This pulley drives a 20 mm hollow shaft in a robot's forearm, 1:1 from a motor pulley, through an HTD 5M belt 9 mm wide and 340 long on 95 mm centres. Measure from the face of the ball bearing it leans on. The bearing's inner ring is 23.8 mm across there. A snap ring of 28.7 bore covers 0 to 1.2 mm, and a neighbouring pulley with a 32 mm bore surrounds the first 7.5 mm. The belt's centre is at 16 mm and the shaft ends at 21.5. A 3 × 3 × 10 key lies in the shaft, 1.8 deep and centred at 6 mm. A hole through the neighbour at 5 mm admits a hex key. Peak torque is 1.7 N m at about 4,000 rpm. 500 a year.

Belt length and centres settle the teeth: (340 - 2 × 95) / 5 = 30. At a pitch radius of 23.9 mm, 1.7 N m pulls 71 N. C45 carries that easily. The blank is turned, the teeth are cut, and the keyway runs right through.

The hub grows in steps, because it starts inside other parts. A 23 mm nose touches only the bearing's inner ring. The keyway reaches 11.4 mm from the axis and the nose 11.5, so a plain keyway would leave a skin of 0.1 mm at most that can tear off beside the bearing. The keyway is therefore open outward through the nose, 3 mm wide over its 1 mm length. From 1 mm on it is 27 across and passes the snap ring with 0.85 mm to spare. From 2.5 to 9 mm it is 30 across, 1 mm clear of the neighbour's bore all round.

An M4 set screw at 5 mm presses on the key and takes up its play; it lies under the access hole. One flange, 51 mm across, stands at 9 to 10.5 mm. The 11 mm toothed face behind it is open at the shaft's end, so the endless belt slips on there.

CAD program (CadQuery, mm):

```python
"""A5 tube pulley."""

import math
import cadquery as cq

LEAD_IN = 0.5
SMALL_LEAD_IN = 0.3
KEY_WIDTH, KEY_SUNK, KEY_GAP = 3, 1.8, 0.2  # DIN 6885 A; the thin tubes take the small one
BELT_PITCH = 5
PITCH_LINE = 0.57
PULLEY_FACE = 11
PULLEY_FLANGE = 1.5
GROOVE_R, GROOVE_DEPTH, TOOTH_TIP_R = 1.6, 2.25, 0.45
TEETH = 30
HUB = [(23, 1), (27, 2.5), (30, 9)]
BORE = 20
SET_SCREW_D, SET_SCREW_Z = 4, 5

pulley_length = HUB[-1][1] + PULLEY_FLANGE + PULLEY_FACE
tip_d = round(TEETH * BELT_PITCH / math.pi - 2 * PITCH_LINE, 2)


def pulley_blank():
    (nose_d, nose_end), (collar_d, collar_end), (hub_d, hub_end) = HUB
    nose, collar, hub = nose_d / 2, collar_d / 2, hub_d / 2
    flange, tip, bore = (round(tip_d) + 4) / 2, tip_d / 2, BORE / 2
    end, c = pulley_length, SMALL_LEAD_IN
    flange_end = end - PULLEY_FACE
    corners = [
        (bore + c, 0), (nose - c, 0), (nose, c), (nose, nose_end),
        (collar - c, nose_end), (collar, nose_end + c), (collar, collar_end),
        (hub - LEAD_IN, collar_end), (hub, collar_end + LEAD_IN), (hub, hub_end),
        (flange - c, hub_end), (flange, hub_end + c), (flange, flange_end - c), (flange - c, flange_end),
        (tip, flange_end), (tip, end - c), (tip - c, end),
        (bore + c, end), (bore, end - c), (bore, c),
    ]
    return (
        cq.Workplane("XZ")
        .polyline(corners)
        .close()
        .revolve(360, (0, 0, 0), (0, 1, 0))
        .rotate((0, 0, 0), (0, 0, 1), 180)
    )


def groove_centres():
    """The centres of a tooth gap's round floor, and of the radius at the tip of the tooth beside it."""
    floor, tip, apart = tip_d / 2 - GROOVE_DEPTH + GROOVE_R, tip_d / 2 - 0.9 * TOOTH_TIP_R, GROOVE_R + TOOTH_TIP_R
    x = (floor ** 2 + tip ** 2 - apart ** 2) / (2 * floor)
    return cq.Vector(floor, 0), cq.Vector(x, math.sqrt(tip ** 2 - x ** 2))


def tooth_gap():
    floor, tip = groove_centres()
    flank, crest = floor + (tip - floor).normalized() * GROOVE_R, tip + tip.normalized() * TOOTH_TIP_R
    middle = tip + ((flank - tip) + (crest - tip)).normalized() * TOOTH_TIP_R
    return (
        cq.Workplane("XY", origin=(0, 0, pulley_length - PULLEY_FACE))
        .moveTo(flank.x, flank.y)
        .threePointArc((middle.x, middle.y), (crest.x, crest.y))
        .lineTo(crest.x + 2, 0)
        .lineTo(crest.x, -crest.y)
        .threePointArc((middle.x, -middle.y), (flank.x, -flank.y))
        .threePointArc((floor.x - GROOVE_R, 0), (flank.x, flank.y))
        .close()
        .extrude(PULLEY_FACE)
    )


gap = tooth_gap().val()
gaps = (
    cq.Workplane("XY")
    .polarArray(0, 0, 360, TEETH)
    .eachpoint(lambda loc: gap.moved(loc))
)

key_top = BORE / 2 - KEY_SUNK + KEY_WIDTH
keyway = cq.Workplane("XY").box(
    key_top + KEY_GAP, KEY_WIDTH, pulley_length, centered=(False, True, False)
)

# The keyway is open through the nose, where only a thin skin would be left over it
nose_d, nose_end = HUB[0]
nose_slot = cq.Workplane("XY").box(
    nose_d / 2 + 1, KEY_WIDTH, nose_end, centered=(False, True, False)
)

set_screw = (
    cq.Workplane("YZ", origin=(0, 0, SET_SCREW_Z))
    .circle(SET_SCREW_D / 2)
    .extrude(HUB[-1][0] / 2 + 1)
)

result = pulley_blank().cut(gaps).cut(keyway).cut(nose_slot).cut(set_screw)
```
